One half of an underwater vehicle's elevator, on the port side. It turns ±20° about a level hinge line. Distances: y outboard from the centre plane, x aft and z up from the hinge line.

- Hinge shaft: steel, 7.95 mm, from y 70 to 304, fixed in this part and fitted from the tip.
- Hinge eyes: 12 mm thick, 8 mm radius, at y 92 and 228. Their necks come from ahead and below. The inner one sets the end play.
- Control rod: its ball, 9 mm wide with an M6 screw, sits at x 10, z −44, y 23.
- Trailing strip: 3 mm thick, from x 32 to 74, with screws at x 38.
- The other half begins on the far side of the centre plane; they must not touch. Outboard limit: y 330.
- Loads: 440 N up or down, spread over the span, and up to 570 N from the rod, which rises 16° aft.
- Sea water, 200 m; 12 a year.

Foil, hinge pockets and control horn make one powder-printed piece in PA12.

The span runs from y 0.6 to 320. The nose has an 11 mm radius about the hinge line, so it keeps its outline as it turns. Pockets of 8.6 mm radius let the eyes in from below and leave a 2.4 mm back over them. The inner pocket is 12.6 mm wide and sets 0.6 mm of end play. The outer one has 14.4 mm, so the two can't fight.

At the inner pocket the wave adds 5.8 N m and the stalled rod 11 N m; the 13 × 21 mm of nylon behind it takes both at about 18 MPa. The rod's level pull adds 548 × 0.069 = 38 N m, which the full chord takes at roughly 10 MPa more. The rod also twists this section, with up to 570 × 0.045 = 26 N m; at a torsion constant of about 45,000 mm⁴ that is 26,000 × 21 / 45,000 = 12 MPa of shear, and with the bending at worst 35 MPa. A load test must confirm this spot. A small screw keeps the shaft in.

The horn is 12 mm thick and about 25 mm wide at its root: 570 × 33 / 1,270 = 15 MPa. The ball stands 10.5 mm beside the horn's middle, so the rod's upward 157 N adds 157 × 10.5 / 600 = 3 MPa, 18 in all, and its level pull twists the horn with about 6 MPa of shear. An 8 mm hole takes the M6's threaded insert: 7 mm would be 1 mm too small for the common ones. At least 5 mm of nylon stays round it. A rebate underneath seats the strip.

CAD program (CadQuery, mm):

```python
"""Port elevator. It is drawn with y outboard to starboard, then mirrored: the finished part lies at y -0.6 to -320."""

import math
import cadquery as cq

ELEVATOR_R = 11
ELEVATOR_SPAN = (0.6, 320)
ELEVATOR_CHORD = 51
STRIP_FROM, STRIP_TOP, STRIP_T, STRIP_SCREW_U, STRIP_SCREWS = 32, -4, 3, 38, (-130, 0, 130)
ARM_SLOPE = 58
HINGE_Y = (92, 228)
HINGE_R = 8
LUG_T = 12
HINGE_PLAY = 0.6
HINGE_SHAFT_Y = (70, 304)
ELEVATOR_PIN, HORN_T, HORN_TIP_R, HORN_BALL_Y = (10, -44), 12, 9, 23
BALL_W = 9


def polar(radius, angle):
    return radius * math.cos(math.radians(angle)), radius * math.sin(math.radians(angle))


def elevator_section(plane):
    """Foil with a rebate for the strip; x aft and y up from the hinge line."""
    r = ELEVATOR_R
    return (
        plane.moveTo(0, -r)
        .threePointArc((-r, 0), (0, r))
        .tangentArcPoint((ELEVATOR_CHORD, 1.5), relative=False)
        .lineTo(ELEVATOR_CHORD, STRIP_TOP)
        .lineTo(STRIP_FROM - 0.5, STRIP_TOP)
        .lineTo(STRIP_FROM - 0.5, STRIP_TOP - STRIP_T)
        .lineTo(22, -r)
        .close()
    )


def hinge_pocket(plane):
    """Room for an eye and for the swing of its neck; the elevator's back stays whole over it."""
    r, lean = HINGE_R + HINGE_PLAY, ARM_SLOPE - 24
    (x, z), (dx, dz) = polar(r, 90 + lean), polar(20, 180 + lean)
    return (
        plane.moveTo(r, 0)
        .threePointArc((0, r), (x, z))
        .lineTo(x + dx, z + dz)
        .lineTo(x + dx, -20)
        .lineTo(r, -20)
        .close()
    )


ELEVATOR_MID, HORN_Y, SHAFT_STOP = sum(ELEVATOR_SPAN) / 2, HORN_BALL_Y - BALL_W / 2, (1, HINGE_SHAFT_Y[1] + 1.6)

(root, tip), (u, h) = ELEVATOR_SPAN, ELEVATOR_PIN

horn = (
    cq.Workplane("XZ", origin=(0, HORN_Y, 0))
    .polyline([(u - 11, -6), (u - HORN_TIP_R, h - HORN_TIP_R), (u + HORN_TIP_R, h - HORN_TIP_R), (u + 15, -6)])
    .close()
    .extrude(HORN_T)
    .edges("|Y")
    .edges("<Z")
    .fillet(HORN_TIP_R - 1)
)

elevator = (
    elevator_section(cq.Workplane("XZ", origin=(0, tip, 0)))
    .extrude(tip - root)
    .faces(">Y")
    .edges()
    .chamfer(0.5)
    .union(horn)
)

for y, play in zip(HINGE_Y, (HINGE_PLAY / 2, 2 * HINGE_PLAY)):  # the inner hinge sets the end play
    pocket = hinge_pocket(cq.Workplane("XZ", origin=(0, y, 0))).extrude(LUG_T / 2 + play, both=True)
    elevator = elevator.cut(pocket)

# hinge shaft
tip_plane = cq.Workplane("ZX", origin=(0, tip, 0))
elevator = elevator.copyWorkplane(tip_plane).cskHole(8.2, 9.5, 90, depth=tip - HINGE_SHAFT_Y[0])
elevator = elevator.copyWorkplane(tip_plane).hole(5)

pin_hole = cq.Workplane("XZ", origin=(u, HORN_Y, h)).circle(8 / 2).extrude(HORN_T)  # for the M6's threaded insert
stop_hole = cq.Workplane("XY", origin=(*SHAFT_STOP, -ELEVATOR_R)).circle(2.3 / 2).extrude(ELEVATOR_R)
strip_holes = (
    cq.Workplane("XY", origin=(0, ELEVATOR_MID, STRIP_TOP))
    .pushPoints([(STRIP_SCREW_U, y) for y in STRIP_SCREWS])
    .circle(2.3 / 2)
    .extrude(7.3)
)
elevator = elevator.cut(pin_hole).cut(stop_hole).cut(strip_holes)

result = elevator.mirror("XZ")
```
